Each half of a forklift's drive axle is a steel tube of 110 mm outside diameter, and it has to be joined to the gear case in the middle. The case offers a flat face with twelve M12 threads on a 160 mm circle. Laden, the joint bends with 8.3 kN m, over and over, as the truck crosses bumps. Along the tube there is 43 mm from the case's face to the mast's bearing, bolt heads included. We need 400 of these connecting pieces a year.

The bending has to cross from tube to bolts in a short length, so this is a plain thick ring: S355, turned from hollow bar, 196 mm outside and 22 mm thick. With 7.5 mm bolt heads it takes about 30 of the 43 mm.

The weld to the tube is the critical spot. The 110.4 mm bore is bevelled 9 mm from both faces, leaving a 4 mm land, so the weld can go right through instead of being two fillets with a crack-like gap between. Around a 55 mm radius, 8.3 kN m makes 873 N per mm, or about 49 MPa over the 18 mm of bevel.

The worst bolt sees 17 kN. The 13.5 mm holes keep 11 mm of rim outside them and clear the weld inside. Welding pulls the ring out of flat, so it is turned with stock, then faced and drilled on the tube.

The model, in CadQuery:

```python
"""Tube flange."""

import cadquery as cq

CLEAR = {3: 3.4, 6: 6.6, 8: 9, 10: 11, 12: 13.5, 16: 17.5, 20: 22}
TUBE_BOLTS = {"radius": 160 / 2, "startAngle": 15, "angle": 360, "count": 12}
TUBE_D = 110
TUBE_FLANGE_D = 196
TUBE_FLANGE_T = 22
WELD_BEVEL = 9


def tube_flange_section():
    """Its bore is bevelled from both faces, for a weld right through."""
    bore, r = TUBE_D / 2 + 0.2, TUBE_FLANGE_D / 2
    return [
        (bore, WELD_BEVEL),
        (bore + WELD_BEVEL, 0),
        (r, 0),
        (r, TUBE_FLANGE_T - 1),
        (r - 1, TUBE_FLANGE_T),
        (bore + WELD_BEVEL, TUBE_FLANGE_T),
        (bore, TUBE_FLANGE_T - WELD_BEVEL),
    ]


bolt_holes = (
    cq.Workplane("XY")
    .polarArray(**TUBE_BOLTS)
    .circle(CLEAR[12] / 2)
    .extrude(TUBE_FLANGE_T)
)

flange = (
    cq.Workplane("XZ")
    .polyline(tube_flange_section())
    .close()
    .revolve(360, (0, 0, 0), (0, 1, 0))
    .cut(bolt_holes)
)

result = flange
```
